This disposable trough holds at least 100 mL of watery reagent, with 25 mm of wall above it, for twelve tips at 9 mm pitch, 6 mm across and tapering to 1 mm, that need 1 mm of clearance and may leave 1 mL when they stop 1 mm above the floor. It stands in a rail's round-ended pocket, 150.2 x 19.5 mm and 22 mm deep from the rail's top face, on a 120° V groove, 131.5 mm straight, whose apex is 25.4 mm below that face and which has a 5 mm drain at its middle; the next trough is 163 mm along, the track is 22.5 mm wide, and there is 83 mm of height above the rail. The robot starts and stops briskly, a user lifts troughs out singly by hand, and 3,000 a year go out with carriers, with far more sold alone.

Thousands a year of a throw-away vessel for reagents point to injection moulding in medical polypropylene. The walls are 1.1 to 1.3 mm thick with 0.5° of draft, and the body is 19.1 mm wide at the pocket's mouth, leaving 0.2 mm a side.

The floor is a 120° V that sits in the groove. Its 3 mm keel stays off the apex, and any gate stub there falls in the drain. With tips 1 mm up, about 0.5 mL remains.

Three baffles break the wave. Each is a pair of fins with a 6 mm gap down to the floor, so the level stays common. At 36 mm pitch they fall midway between tips. They taper at only 0.25° a side, from 0.6 to 1.29 mm, which keeps them thinner than the wall.

A 0.2 mm ledge marks 120 mL, 37 mm below the rim. A lip 11 mm wide at one end takes a fingertip.

The model, in FreeCAD:

```python
"""Trough. Origin: middle of the keel's underside."""

import math

import FreeCAD as App
import Part
from FreeCAD import Vector

TROUGH_L, TROUGH_W, TROUGH_H = 155.9, 21.1, 91.5  # over lip and rim
STRAIGHT = 129.5  # between the centres of the round ends
RIM_OUT, RIM_T = 0.4, 1.5
LIP_W, LIP_R = 11, 2  # finger lip at the front
DRAFT = 0.5
WALL = 1.3
VEE, KEEL_W, BILGE_R = 120, 3, 2.5  # V floor, its flat keel and its blend into the wall
MARK_Z, MARK_STEP = 54.5, 0.2  # fill mark, a ledge round the inside at 120 mL
TIP_PITCH = 9  # standard pitch of a row of pipetting tips
BAFFLES, BAFFLE_PITCH, BAFFLE_H = 3, 4 * TIP_PITCH, 80
BAFFLE_T, BAFFLE_GAP = 0.6, 6  # thickness at the top, and the passage at the floor
BAFFLE_DRAFT = 0.25  # from polished slots; it keeps the fins thinner than the wall down to the floor
ROOT_R = 0.4  # inside corners of the mouldings
SLOPE, VEE_SLOPE = math.tan(math.radians(DRAFT)), math.tan(math.radians(90 - VEE / 2))

ORIGIN, X_AXIS, Z_AXIS = Vector(0, 0, 0), Vector(1, 0, 0), Vector(0, 0, 1)


def round_ended(points, blend=0, straight=STRAIGHT):
    """A half section (radius, height) carried along both straights and round both ends; blend rounds its third corner."""
    section = [Vector(straight / 2, radius, height) for radius, height in points]
    if blend:
        corner = section[2]
        back = (section[1] - corner).normalize()
        ahead = (section[3] - corner).normalize()
        half_angle = back.getAngle(ahead) / 2
        setback = blend / math.tan(half_angle)
        start, end = corner + back * setback, corner + ahead * setback
        middle = corner + (back + ahead).normalize() * (blend / math.sin(half_angle) - blend)
        outline = Part.makePolygon([end, *section[3:], *section[:2], start])
        wire = Part.Wire([*outline.Edges, Part.Arc(start, middle, end).toShape()])
    else:
        wire = Part.makePolygon([*section, section[0]])
    half = Part.Face(wire)

    end_part = half.revolve(Vector(straight / 2, 0, 0), Vector(0, 0, -1), 180)
    side = half.extrude(Vector(-straight, 0, 0))
    others = [shape.rotated(ORIGIN, Z_AXIS, 180) for shape in (end_part, side)]
    return end_part.multiFuse([side, *others]).removeSplitter()


def wall_radius(z, inset=0):
    return TROUGH_W / 2 - RIM_OUT - (TROUGH_H - z) * SLOPE - inset


def floor_section(inset):
    """Keel and V up to the wall, inset from the outside."""
    keel = KEEL_W / 2 - inset * math.tan(math.radians(45 - VEE / 4))
    rise = (wall_radius(inset, inset) - keel) * VEE_SLOPE / (1 - SLOPE * VEE_SLOPE)
    return [(0, inset), (keel, inset), (keel + rise / VEE_SLOPE, inset + rise)]


def trough_outside():
    rim_z, rim_r = TROUGH_H - RIM_T, TROUGH_W / 2
    end_x = STRAIGHT / 2
    lip_x = end_x + rim_r - TROUGH_L

    def on_front(angle):
        """A point on the rim's front end, by its angle from the front."""
        a = math.radians(angle)
        return Vector(-end_x - rim_r * math.cos(a), rim_r * math.sin(a), rim_z)

    lip = Part.makePolygon([
        on_front(-70),
        Vector(lip_x, -LIP_W / 2, rim_z),
        Vector(lip_x, LIP_W / 2, rim_z),
        on_front(70),
    ])
    back_left, back_right = Vector(end_x, rim_r, rim_z), Vector(end_x, -rim_r, rim_z)
    outline = Part.Wire([
        *lip.Edges,
        Part.Arc(on_front(70), on_front(80), on_front(90)).toShape(),
        Part.LineSegment(on_front(90), back_left).toShape(),
        Part.Arc(back_left, Vector(end_x + rim_r, 0, rim_z), back_right).toShape(),
        Part.LineSegment(back_right, on_front(-90)).toShape(),
        Part.Arc(on_front(-90), on_front(-80), on_front(-70)).toShape(),
    ])
    rim = Part.Face(outline).extrude(Vector(0, 0, RIM_T))
    lip_corners = [
        edge for edge in rim.Edges
        if abs(edge.CenterOfMass.x - lip_x) < 0.01 and abs(edge.CenterOfMass.z - rim_z - RIM_T / 2) < 0.01
    ]
    rim = rim.makeFillet(LIP_R, lip_corners)

    body = round_ended([*floor_section(0), (wall_radius(rim_z), rim_z), (0, rim_z)], BILGE_R)
    return body.fuse(rim).removeSplitter()


def baffled(points, blend=0):
    """A round-ended room less the baffles: pairs of fins, with a passage between them down to the floor."""
    taper = BAFFLE_H * math.tan(math.radians(BAFFLE_DRAFT))
    near, far = BAFFLE_GAP / 2, BAFFLE_GAP / 2 + TROUGH_W / 2
    # The wedge narrows along y, which is then turned upright
    fin = Part.makeWedge(
        -BAFFLE_T / 2 - taper, 0, near, near + taper, -BAFFLE_T / 2,
        BAFFLE_T / 2 + taper, BAFFLE_H, far, far - taper, BAFFLE_T / 2,
    ).rotated(ORIGIN, X_AXIS, 90)
    baffles = [
        fin.rotated(ORIGIN, Z_AXIS, turn).translated(Vector((i - (BAFFLES - 1) / 2) * BAFFLE_PITCH, 0, 0))
        for i in range(BAFFLES)
        for turn in (0, 180)
    ]
    room = round_ended(points, blend).cut(baffles)

    # Round the corners where the fins meet wall and floor
    fins = [face for face in room.Faces if face.BoundBox.XLength < BAFFLE_GAP]
    edges = [edge for face in fins for edge in face.Edges]
    roots = [edge for edge in edges if sum(edge.isSame(other) for other in edges) == 1]
    return room.makeFillet(
        ROOT_R, [edge for edge in roots if edge.BoundBox.ZLength > 0.1 or edge.CenterOfMass.z < MARK_Z / 2]
    )


def trough_room():
    """The wetted room, a little wider above the fill mark."""
    upper = WALL - MARK_STEP
    below = baffled([*floor_section(WALL), (wall_radius(MARK_Z, WALL), MARK_Z), (0, MARK_Z)], BILGE_R - WALL)
    above = baffled([(0, MARK_Z), *((wall_radius(z, upper), z) for z in (MARK_Z, TROUGH_H)), (0, TROUGH_H)])
    return below.fuse(above).removeSplitter()


result = trough_outside().cut(trough_room())
Part.show(result)
```
